A robot arm scrapes melted cheese with a blade on a measuring beam. We need the piece between the beam and the arm.

The arm's face is zero: ISO 9409-1-50-4-M6, with a 31.5 mm centring bore at least 10 mm deep, four M6 on a 50 mm circle at 45° and every 90°, and a 6 mm H7 hole for a dowel at 0°. The beam's end is 32 by 22 mm, with its long side along the 90° direction. It has two M5 threads, 11 mm deep, on that long axis, 9 mm either side of the centre.

The blade is 104 mm beyond the beam's end and pushes with 20 N across it. The beam is calibrated together with this piece and must stay on it when the scraper is taken off for cleaning. Warm fat and damp cloths are normal. 750 a year.

Since beam and adapter stay together, the beam's screws can come from behind, where nobody loosens them by mistake. Two M5 screws pass up through the centring spigot. Their heads are sunk 6 mm from its end, so they stay 1 mm below it and clear of the arm.

The four M6 screws must be reachable with the beam in place. Their 10.5 mm counterbores clear the beam's corners by 1.6 mm, so a key goes straight in. They leave 4.5 mm under the heads.

The disc is 78 mm across and 13 thick, with a spigot of 31.46 mm, 4 mm long. An M5 × 20 screw then has 9 mm of thread in the beam. The push gives 20 × 104 = 2,080 Nmm at the joint, under 100 N on a screw. A 5.98 mm hole holds the dowel that fixes the blade's direction. The rim is plain: blind holes in it, 4 mm across and 6 mm deep, would take no part or tool, and would gather fat that a damp cloth can't reach.

It is a round piece, so it is turned, from 6061-T6. Anodising guards it against wet cleaning; the fits are masked.

The model, in FreeCAD:

```python
"""Scraper adapter."""

import math
import FreeCAD as App
import Part
from FreeCAD import Vector

PRESS = 0.02
SLIP = 0.04
LEAD_IN = 0.6
CLEAR = {5: 5.5, 6: 6.6}

UP = Vector(0, 0, 1)
DOWN = Vector(0, 0, -1)


def drilled(places, d, depth, way=DOWN):
    """A hole from each location down."""
    return [Part.makeCylinder(d / 2, depth, place, way) for place in places]


def circle_of(d, count, z=0, start=None):
    """Places on a pitch circle; the first lies half a step from the x axis."""
    first = 180 / count if start is None else start
    angles = [math.radians(first + k * 360 / count) for k in range(count)]
    return [Vector(d / 2 * math.cos(a), d / 2 * math.sin(a), z) for a in angles]


FLANGE_BORE = 31.5
FLANGE_PCD = 50
DISC_SEAT = 4.5


def tool_disc(d, t):
    """A disc for the ISO 9409-1 flange, with its centring spigot, four sunk screws and the dowel's hole."""
    r = d / 2
    spigot = FLANGE_BORE / 2 - SLIP / 2
    points = [
        (0, -4),
        (spigot - LEAD_IN, -4),
        (spigot, -4 + LEAD_IN),
        (spigot, 0),
        (r - LEAD_IN, 0),
        (r, LEAD_IN),
        (r, t - LEAD_IN),
        (r - LEAD_IN, t),
        (0, t),
        (0, -4),
    ]
    profile = Part.Face(Part.makePolygon([Vector(x, 0, z) for x, z in points]))
    disc = profile.revolve(Vector(0, 0, 0), UP, 360)

    screws = circle_of(FLANGE_PCD, 4, t)
    holes = drilled(screws, CLEAR[6], t)
    holes += drilled(screws, 10.5, t - DISC_SEAT)
    holes += drilled([Vector(FLANGE_PCD / 2, 0, t)], 6 - PRESS, t)
    for hole in holes:
        disc = disc.cut(hole)
    return disc


ADAPTER = (78, 13)
BEAM_SCREW = 9
SCRAPER_TURN = 90

part = tool_disc(*ADAPTER)
beam_screws = circle_of(2 * BEAM_SCREW, 2, -4, SCRAPER_TURN)
for hole in drilled(beam_screws, CLEAR[5], ADAPTER[1] + 4, UP) + drilled(beam_screws, 9, 6, UP):
    part = part.cut(hole)

result = part
Part.show(result)
```
